A spraying drone's nozzle hangs below one of its arms. This piece grips the arm and carries the nozzle's flat hanger plate.

- Arm: a thin painted tube, 28 mm outside, which must not be drilled here. Its axis is the datum.
- Hanger plate: 3 mm thick, standing upright along the arm, with its inner face 6 mm to one side of the axis and its top edge 19.5 mm below it. It has two 3.4 mm holes, 25 and 34 mm below the axis, for M3 x 10 screws.
- The nozzle's block sits behind the same plate, tilted 10 degrees along the arm. The middle of its top is 41 mm below the axis, its highest corner 39.3 mm.
- The nozzle and plate weigh about 60 g and see up to 3.1 g.
- The position along the arm, and the nozzle's upright stance, are set at assembly and must stay adjustable.
- Crop chemicals drip on it.
- 300 a year.

The load is only about 2 N, so the clamp is shaped by its grip and by the plate's position. A split ring holds the tube without a hole and can be slid or turned before tightening.

The bore is 28.1 mm and the ring 35 mm outside, about 3.5 mm thick. A 3 mm slit at the top closes with one M3 screw, 22.5 mm above the axis, clear on one side and tapped on the other.

A lug 12 mm wide runs down the middle, so its side is exactly the 6 mm face that the plate needs. It ends 39 mm below the axis, short of the nozzle's block, and has two M3 threads right through.

The whole profile is the same through its 14 mm width. It is milled from one face of a 6061-T6 bar, drilled in a jig and anodised against the chemicals.

The model, in FreeCAD:

```python
"""Nozzle clamp."""

import math
import FreeCAD as App
import Part
from FreeCAD import Vector

CLEAR = {3: 3.4, 4: 4.5, 5: 5.5}
TUBE_D = 28
TUBE_BORE = TUBE_D + 0.1
SLIT_W = 3
BAND_D = 35
BAND_W = 14
BAND_LUG = 12
BAND_BLEND = 4
BAND_TOP, BAND_PINCH_Z, BAND_LOW, BAND_SCREWS = 27, 22.5, -39, (-25, -34)

X = Vector(1, 0, 0)
Y = Vector(0, 1, 0)

root = math.sqrt((BAND_D / 2) ** 2 - (BAND_LUG / 2) ** 2)
band = Part.makeCylinder(BAND_D / 2, BAND_W, Vector(-BAND_W / 2, 0, 0), X)
lug = Part.makeBox(BAND_W, BAND_LUG, BAND_TOP - BAND_LOW, Vector(-BAND_W / 2, -BAND_LUG / 2, BAND_LOW))
clamp = band.fuse(lug).removeSplitter()

# Blend the lug into the band at its four inside corners
corners = [
    e for e in clamp.Edges
    if abs(abs(e.CenterOfMass.y) - BAND_LUG / 2) < 0.01
    and abs(abs(e.CenterOfMass.z) - root) < 0.01
]
clamp = clamp.makeFillet(BAND_BLEND, corners)

bore = Part.makeCylinder(TUBE_BORE / 2, BAND_W, Vector(-BAND_W / 2, 0, 0), X)
slit = Part.makeBox(BAND_W, SLIT_W, BAND_TOP, Vector(-BAND_W / 2, -SLIT_W / 2, 0))
clamp = clamp.cut(bore).cut(slit)

for z in (*BAND_SCREWS, BAND_PINCH_Z):
    clamp = clamp.cut(Part.makeCylinder(3 / 2, BAND_LUG, Vector(0, -BAND_LUG / 2, z), Y))

# The pinch screw runs clear through the +y side
clamp = clamp.cut(Part.makeCylinder(CLEAR[3] / 2, BAND_LUG / 2, Vector(0, 0, BAND_PINCH_Z), Y))

result = clamp.removeSplitter()
Part.show(result)
```
